- Datum: the motor's mounting face, z = 0, positive toward the rear.
- The shaft carries a magnet rotor between two bearings, drives a gearhead in front and turns an encoder magnet behind.
- Gearhead: clamp hub for a 5 mm shaft, z = -17.5 to -7.5.
- Front bearing: 5 mm bore, z = -1 to 3; it is pushed rearward with 15 N, and the shaft must pass this on to the rear bearing.
- Magnet rotor: 17 mm bore, z = 5.1 to 17.1, to be bonded square.
- Rear bearing: 8 mm bore, z = 17.6 to 22.6.
- Encoder: a 6 x 2.5 mm magnet, magnetised across, centred in the shaft's rear end; the sensor's board lies at z = 25. Its field must not be drawn off.
- Room: 10 mm diameter at z = -2; 25 mm round the rotor.
- Duty: 480 rpm, 0.037 N m. Each machine has six; 30 a year.

The encoder's magnet sits inside the shaft, so ordinary steel would short its field. I choose 303 stainless, which is practically non-magnetic and turns well. Strength is no issue: 0.037 N m in a 5 mm shaft is 1.5 MPa.

The shaft is turned from both ends. Nose, both journals and the rotor's seat are then ground in one setting between centres, so that rotor and clamp hub run true. Nose and rear journal lie on either side of the collar, and a chuck would cover one of them; so the nose's end has a centre hole, 60 degrees, 2 mm wide at the mouth and 2.2 deep. A like one at the rear goes when the magnet's pocket, 2.5 deep, is bored, which comes last. The nose slides into the hub for 9.5 mm. The journals are 0.004 mm over size, for a light press in the bearings.

Shoulders set every position. The front bearing pushes on a 7 mm shoulder at z = 3, and a 10.4 mm shoulder at z = 17.6 passes the push to the rear bearing. A 20 mm collar, 1.5 thick, gives the rotor a square stop while its adhesive sets.

The rear end stops at z = 23, 2 mm from the board. Its 6.1 mm pocket leaves a wall of nearly 1 mm round the magnet. The bearing's steel ring, just outside that wall, still draws off some of the field; whether enough reaches the sensor is to be tested.

The model, in build123d:

```python
"""Rotor shaft."""

import math
from build123d import *

LEAD_IN = 0.4  # chamfer on the nose's end and on the rear edge of the rotor's seat
SLIP = 0.03
STOCK_PLAY = 0.1
JOURNAL_PRESS = 0.004
BEARING_SLIP = 0.01
SHOULDER_D = 10.4
MAIN_BEARING = (8, 16, 5)
ROTOR_BEARING = (5, 13, 4)
MOTOR_LIP_Z = -2
SHIM = (7, 13, 0.2)
WAVE_H = 0.8
FRONT_BEARING_Z = MOTOR_LIP_Z + SHIM[2] + WAVE_H
FRONT_BEARING_END = FRONT_BEARING_Z + ROTOR_BEARING[2]
STACK_Z = 7.1
STACK_L = 8
ROTOR_BORE = 17
ROTOR_L = 12
ROTOR_Z = STACK_Z + (STACK_L - ROTOR_L) / 2
ROTOR_NOSE, ROTOR_SHOULDER_D, ROTOR_COLLAR_D, ROTOR_COLLAR_T = 17, 7, 20, 1.5
CENTRE_D, CENTRE_PILOT_D, CENTRE_DEPTH = 2, 1, 2.2  # centre hole in the nose's end, for grinding; the pilot clears the centre's point
CENTRE_CONE = (CENTRE_D - CENTRE_PILOT_D) / 2 / math.tan(math.radians(30))  # depth of its 60 degree cone
REAR_BEARING_Z, ENCODER_MAGNET_D, ENCODER_MAGNET_T = 17.6, 6, 2.5
REAR_BEARING_END = REAR_BEARING_Z + MAIN_BEARING[2]
DOWN = (Align.CENTER, Align.CENTER, Align.MAX)


def chamfered(*corners):
    """A half section (r, z); a third number chamfers that corner."""
    points = []
    for k, (r, z, *size) in enumerate(corners):
        for other in (corners[k - 1], corners[(k + 1) % len(corners)]) if size else ():
            step = size[0] / math.dist((r, z), other[:2])
            points.append((r + (other[0] - r) * step, z + (other[1] - z) * step))
        points += [] if size else [(r, z)]
    return points


def section(points):
    with BuildSketch(Plane.XZ) as half:
        Polygon(*points, align=None)
    return half.sketch


def bore(d, depth):
    Cylinder(d / 2, depth, align=DOWN, mode=Mode.SUBTRACT)


JOURNAL_R, FRONT_JOURNAL_R = (MAIN_BEARING[0] + JOURNAL_PRESS) / 2, (ROTOR_BEARING[0] + JOURNAL_PRESS) / 2
ROTOR_END = REAR_BEARING_END + 0.4
ROTOR_NOSE_R = (ROTOR_BEARING[0] - BEARING_SLIP) / 2
ROTOR_SHAFT = chamfered((0, CENTRE_DEPTH - ROTOR_NOSE), (CENTRE_PILOT_D / 2, CENTRE_DEPTH - ROTOR_NOSE), (CENTRE_PILOT_D / 2, CENTRE_CONE - ROTOR_NOSE), (CENTRE_D / 2, -ROTOR_NOSE),
                        (ROTOR_NOSE_R, -ROTOR_NOSE, LEAD_IN), (ROTOR_NOSE_R, MOTOR_LIP_Z), (FRONT_JOURNAL_R, FRONT_BEARING_Z),
                        (FRONT_JOURNAL_R, FRONT_BEARING_END), (ROTOR_SHOULDER_D / 2, FRONT_BEARING_END),
                        (ROTOR_SHOULDER_D / 2, ROTOR_Z - ROTOR_COLLAR_T), (ROTOR_COLLAR_D / 2, ROTOR_Z - ROTOR_COLLAR_T), (ROTOR_COLLAR_D / 2, ROTOR_Z), ((ROTOR_BORE - SLIP) / 2, ROTOR_Z),
                        ((ROTOR_BORE - SLIP) / 2, ROTOR_Z + ROTOR_L, LEAD_IN), (SHOULDER_D / 2, ROTOR_Z + ROTOR_L), (SHOULDER_D / 2, REAR_BEARING_Z), (JOURNAL_R, REAR_BEARING_Z),
                        (JOURNAL_R, ROTOR_END, 0.3), (0, ROTOR_END))

with BuildPart() as shaft:
    revolve(section(ROTOR_SHAFT), Axis.Z)
    with Locations((0, 0, ROTOR_END)):  # bored after grinding, as it takes away the rear centre hole
        bore(ENCODER_MAGNET_D + STOCK_PLAY, ENCODER_MAGNET_T)

result = shaft.part
```
